Along each upper edge of a van's cargo box runs one long member that ties posts, roof and rear wall together. The same piece should serve left and right, 2,000 a year in all.

Positions in mm: x behind the front axle, y from the middle, z from the road.

- Four posts, 60 along x and 30 across, end under it at z 1,530. They stand at x −65, 165, 1,106 and 2,047.
- The roof sheet lies on top at z 1,590.
- Outer skins are glued to it at y 532. Roof cross tubes butt against its inner side at y 502.
- The rear wall's inner face is at x 2,107 and turns into the side with an inner radius of 29. A cross tube along that wall, x 2,077 to 2,107, also butts at y 502.
- The frame around it is welded aluminium.
- Load: 450 N at the middle of a bay, from roof and sensors on bumps.

The neighbours leave a space 30 wide and 60 high, so I fill it with 60 × 30 × 2.5 box tube in 6063-T6, which is sold by the length and welds to the rest of the frame. In the longest bay, 450 N × 941 mm / 4 = 106 N m. The section's 6,170 mm³ keeps that to 17 MPa, low enough even for metal softened beside a weld.

The front end is square and flush with the first post at x −95. The rear end can't be square: its outer corner would run into the rounded wall. A 45° saw cut takes that corner off. The outer side stops at x 2,077, while the inner side runs on to 2,107 and gives the rear cross tube its full width to weld to.

The tube has no holes, so turned over it fits the other side. Overall it is 2,202 mm long.

The part in build123d (millimetres):

```python
"""Eave spar.

x is measured from the front axle; y and z from the tube's middle, which lies 517 from the van's middle and 1,560 above the road. +y points outward.
"""

from functools import cache
from build123d import *

TAIL_X = 2110
SKIN = 3
SPAR_W, SPAR_T, SPAR_WALL = 60, 30, 2.5
TAIL_IN = TAIL_X - SKIN
EAVE_SPAR_X = -95
CUT = Mode.SUBTRACT


def box_section(width, height, wall, plane=Plane.YZ):
    with BuildSketch(plane) as sketch:
        RectangleRounded(width, height, wall + 1)
        RectangleRounded(width - 2 * wall, height - 2 * wall, 1, mode=CUT)
    return sketch.sketch


def spar(front):
    """A long spar, mitred to lie inside the rear corner."""
    with BuildPart() as part:
        extrude(box_section(SPAR_T, SPAR_W, SPAR_WALL, Plane.YZ.offset(front)), TAIL_IN - front + 5)
        split(bisect_by=Plane((TAIL_IN - SPAR_T / 2, 0, 0), z_dir=(1, 1, 0)), keep=Keep.BOTTOM)
    return part.part


@cache
def make_eave_spar():
    return spar(EAVE_SPAR_X)


result = make_eave_spar()
```
